- Holds the antennas at the tail of a small drone.
- Datum: on the plate's upper face, midway between two M2 × 8 screws at x ±7.4; rear is +y.
- Plate: aluminium, 3 mm thick, 19.6 mm wide here, ends at y 8. Holes: 2.2 mm at (0, 5.5) for locating; 4.6 mm at (0, −0.8) for the mast's 1.1 mm lead, which must not rub on metal. Lock nuts go underneath.
- Video mast: 80 mm long, 3.5 g, in a soft 3.3 mm sleeve. It leans back 40 degrees and pushes in by hand.
- T antenna: soft 3.8 mm body, 35 mm long, lies across at y 15, z 5. It must come off without tools.
- Some users fit two whips in the same soft sleeve instead, splayed in a V.
- 20 g landings. 60 a year.

Three antenna layouts on one small foot make a shape with bores in several directions. Powder-printed PA12 gives that in one piece, without supports to clean out.

The mast's socket has a plain 3.0 mm bore, 9.5 mm deep, so the 3.3 mm sleeve is squeezed and grips. In a landing the mast pulls with 0.0035 × 196 = 0.7 N at up to 70 mm, about 3 MPa in the 5.6 mm socket. A web ties the sockets to the foot.

The lead leaves through a 2.6 mm hole and a printed bush, 4.3 mm across and 3 mm long, that lines the plate's hole. Bush and peg also locate the holder, so the screws only clamp. Their heads sit on 2 mm of plastic, low enough for the nuts to take full thread.

Two wings carry clips for the T antenna, open to the rear. Their 3.5 mm bore squeezes its soft body. Two more sockets stand in a V for the whips. Their bores are 6.9 mm deep, and if they were blind a whip's lead would have no way out. So a 2.6 mm hole runs from the bottom of each, level and straight forward, out through the socket's front. It starts 1.3 mm behind the middle of the bottom, so that no ledge stands in the way of the lead's plug. The lead passes above the screw's head, then goes down a slot in the plate ahead of the foot. That slot has no bush, so a piece of shrink tube, put on once the lead is through the socket, keeps it off the metal.

The part in build123d (millimetres):

```python
"""Antenna holder. A foot with the mast's socket, two spare sockets in a V, and two wings that end in clips for the T antenna."""

from math import cos, radians, sin
from build123d import *

TOP_T = 3
M2_CLEAR = 2.2
BUTTON_D = 3.5
PLAY = 0.3
LEAD_IN = 0.4
PEG_D = 2
PEG_H = 1.3
TAIL_HALF = 9.8
COAX_Y, COAX_D = 63.2, 4.6      # the mast's lead goes down here, in a bush that is the holder's pilot
HOLDER_Y, HOLDER_SCREWS, HOLDER_SEAT = 64, 14.8, 2
HOLDER_FRONT, HOLDER_BACK, HOLDER_T, HOLDER_EDGE, HOLDER_NOTCH = -3.2, 7.5, 3.8, 0.8, (3.5, 1.6)
HOLDER_PEG = 5.5
MAST_ANGLE, MAST_FOOT, MAST_SOCKET, MAST_SEAT, SOCKET_D = 50, (0, 1, 3), 11.5, 2, 5.6
MAST_BORE = 3
COAX_HOLE = 2.6
TWIN_FOOT, TWIN_WAY, TWIN_L, TWIN_D = (2.2, 0, 2), (0.43, 0.6, 0.67), 13.8, (4.6, 7.6)  # spare sockets for twin antennas
TWIN_EDGE = 1.6
WING = [(1.5, 6.5, 9.6, 0, 4.5), (5, 6, 12.3, 0, 7), (9, 6.8, 12.5, 0, 8.5), (12.5, 7.6, 11.2, 0, 8.4)]  # y, x from, x to, z from, z to
CLIP_Y, CLIP_Z, CLIP_X, CLIP_W, CLIP_D = 15, 5, 9.4, 3.2, 8
CLIP_BORE, CLIP_MOUTH = 3.5, 3.2  # both squeeze the T antenna's soft body
TEE_BODY = (3.8, 35)
UP = (Align.CENTER, Align.CENTER, Align.MIN)
FLIP = Rot(180, 0, 0)


def polar(radius, angle, x=0, y=0):
    return x + radius * cos(radians(angle)), y + radius * sin(radians(angle))


def peg(d=PEG_D, height=PEG_H):
    """A locating peg with its lead-in, standing on z = 0."""
    with BuildPart(mode=Mode.PRIVATE) as pin:
        Cylinder(d / 2, height, align=UP)
        chamfer(pin.edges().sort_by(Axis.Z)[-1], PLAY)
    return pin.part


MAST = Plane(MAST_FOOT, x_dir=(1, 0, 0), z_dir=(0, *polar(1, MAST_ANGLE)))

twins = [Plane((side * TWIN_FOOT[0], *TWIN_FOOT[1:]), z_dir=(side * TWIN_WAY[0], *TWIN_WAY[1:])) for side in (-1, 1)]
with BuildPart() as horn:
    Cone(TWIN_D[0] / 2, TWIN_D[1] / 2, TWIN_L, align=UP)
    fillet(horn.edges().sort_by(Axis.Z)[-1], TWIN_EDGE)
with BuildPart() as holder:
    with BuildSketch(), Locations((0, HOLDER_FRONT)):
        RectangleRounded(2 * TAIL_HALF, HOLDER_BACK - HOLDER_FRONT, 2, align=(Align.CENTER, Align.MIN))
    extrude(amount=HOLDER_T)
    fillet(holder.edges().group_by(Axis.Z)[-1], HOLDER_EDGE)
    for side in (-1, 1):
        for y, x0, x1, z0, z1 in WING:
            with BuildSketch(Plane.XZ.offset(-y)), Locations((side * (x0 + x1) / 2, (z0 + z1 - 1.5) / 2)):
                RectangleRounded(x1 - x0, z1 - z0 + 1.5, 0.4 * (x1 - x0))
        loft()
        with BuildSketch(Plane.YZ.offset(side * CLIP_X)), Locations((CLIP_Y, CLIP_Z)):
            Circle(CLIP_D / 2)
        extrude(amount=CLIP_W / 2, both=True)
    with BuildSketch(MAST):
        Circle(SOCKET_D / 2)
    extrude(amount=MAST_SOCKET)
    with BuildSketch(Plane.YZ):   # a web under the sockets
        Polygon((MAST_FOOT[1], HOLDER_T - 1), (HOLDER_BACK, HOLDER_T - 1), (HOLDER_BACK, HOLDER_T + 6), align=None)
    extrude(amount=HOLDER_SCREWS / 2 + 1, both=True)
    with Locations(*twins):
        add(horn.part)
    split(bisect_by=Plane.XY)
    split(bisect_by=Plane.XZ.offset(-HOLDER_FRONT), keep=Keep.BOTTOM)
    with Locations(MAST.offset(MAST_SOCKET)):
        CounterSinkHole(MAST_BORE / 2, MAST_BORE / 2 + LEAD_IN, MAST_SOCKET - MAST_SEAT, 90)
        Hole(COAX_HOLE / 2)
    with Locations(*[twin.offset(TWIN_L) for twin in twins]):
        CounterSinkHole(MAST_BORE / 2, MAST_BORE / 2 + LEAD_IN, TWIN_L / 2, 90)
    # The whips' leads go out forward; each outlet starts behind the middle of its bore, to leave no ledge
    with Locations(*[Pos(*twin.offset(TWIN_L / 2).origin) * Pos(0, COAX_HOLE / 2) * Rot(90, 0, 0) for twin in twins]):
        Cylinder(COAX_HOLE / 2, TWIN_L / 2, align=UP, mode=Mode.SUBTRACT)
    with BuildSketch(Plane.YZ), Locations((CLIP_Y, CLIP_Z)):
        Circle(CLIP_BORE / 2)
        Polygon((0, -CLIP_MOUTH / 2), (2, -CLIP_MOUTH / 2), (CLIP_D / 2, -TEE_BODY[0] / 2), (CLIP_D / 2, TEE_BODY[0] / 2), (2, CLIP_MOUTH / 2), (0, CLIP_MOUTH / 2), align=None)
        with Locations((CLIP_D / 2, 0)):
            Rectangle(2, CLIP_D)
    extrude(amount=TEE_BODY[1], both=True, mode=Mode.SUBTRACT)
    with GridLocations(HOLDER_SCREWS, 0, 2, 1):
        Hole(M2_CLEAR / 2)
    with BuildSketch(Plane.XY.offset(HOLDER_SEAT)), PolarLocations(HOLDER_SCREWS / 2 + BUTTON_D / 2, 2):
        SlotCenterToCenter(BUTTON_D, BUTTON_D + 2 * PLAY)
    extrude(amount=MAST_SOCKET, mode=Mode.SUBTRACT)
    with BuildSketch(Plane.XZ.offset(-HOLDER_FRONT)):   # a window on the mast's lead
        Rectangle(*HOLDER_NOTCH, align=(Align.CENTER, Align.MIN))
    extrude(amount=HOLDER_FRONT / 2, mode=Mode.SUBTRACT)
    with Locations(Pos(0, HOLDER_PEG) * FLIP):
        add(peg())
    with Locations(Pos(0, COAX_Y - HOLDER_Y) * FLIP):
        add(peg(COAX_D - PLAY, TOP_T))
        Cylinder(COAX_HOLE / 2, 2 * TOP_T, mode=Mode.SUBTRACT)

result = holder.part
```
